One small part serves three jobs in a guide robot: pivot of the nodding head, end stop for it, and axle of a floor roller. Each stands on a 3 mm steel sheet with a 4.2 mm hole; the sheet's face is the datum.

- Pivot: a ball bearing of 8 mm bore, 5 mm wide, its outer face at 8.1 mm. Its inner ring is 10.6 mm across and must be kept on without touching the outer ring.
- Stop: a 3 mm thick leg strikes it between 4 and 7 mm, with up to 620 N when a visitor leans on the head.
- Axle: a plastic roller, 7.5 mm wide, bore 8.2 mm, with 180 N on it. It must spin freely and not come off.
- The roller works close to wet-mopped floors.
- 1,500 a year: three in the neck, two at the floor.

All three jobs fit one shape: an 8 mm journal with a collar at its outer end, held to the sheet by an M4 screw through its middle. One part for five places means one set-up and one spare.

The journal is 8.1 mm long. That puts the collar at the bearing's outer face and leaves the 7.5 mm roller 0.6 mm of end play. The collar is 10.4 mm across: it stays within the bearing's inner ring, yet covers the roller's 8.2 mm bore.

The stop is the hardest duty. A blow of 620 N, 5.5 mm from the sheet, bends the stud with 3.4 N m. At the chamfered foot, 7.2 mm over a 4.5 mm bore, that is 110 MPa. The screw, tightened to 3 kN, presses the foot with 121, so it stays closed.

It is turned and drilled from cold-drawn bar of stainless steel 1.4305, parted off and faced, and left bare, so the journal keeps its turned size. A 0.4 mm chamfer leads it into the bearing.

The floor decides the material. Blackened steel would be cheaper, but blackening hardly resists mop water, and a rusty journal can seize the roller, which has only 0.2 mm of play on it. The three in the neck stay dry, and are stainless only because all five are one part. The foot's edge bears 110 + 121 = 231 MPa, so the bar is ordered cold-drawn, with a yield point of at least 300.

CAD program (CadQuery, mm):

```python
"""Tilt pin. Three are in the neck, and two more are the axles of the anti-tip rollers.

z = 0 is the collar's inner face, and z points to the sheet, whose face is at z = 8.1.
Cold-drawn stainless steel 1.4305, left bare: the axles work close to wet-mopped floors.
"""

import cadquery as cq

YOKE_X0 = -36
HORN_X = 40
BRACKET_T = 3
TILT_PIN_D = 8

TILT_BEARING_X = -HORN_X - BRACKET_T - 1.1  # outer face of the flanged 688
TILT_PIN_L = YOKE_X0 - TILT_BEARING_X
TILT_PIN_SIDE = [(2.25, -2), (5.2, -2), (5.2, 0), (TILT_PIN_D / 2, 0), (TILT_PIN_D / 2, TILT_PIN_L - 0.4), (TILT_PIN_D / 2 - 0.4, TILT_PIN_L), (2.25, TILT_PIN_L)]

pin = cq.Workplane("XZ").polyline(TILT_PIN_SIDE).close().revolve(360, (0, 0), (0, 1))

result = pin
```
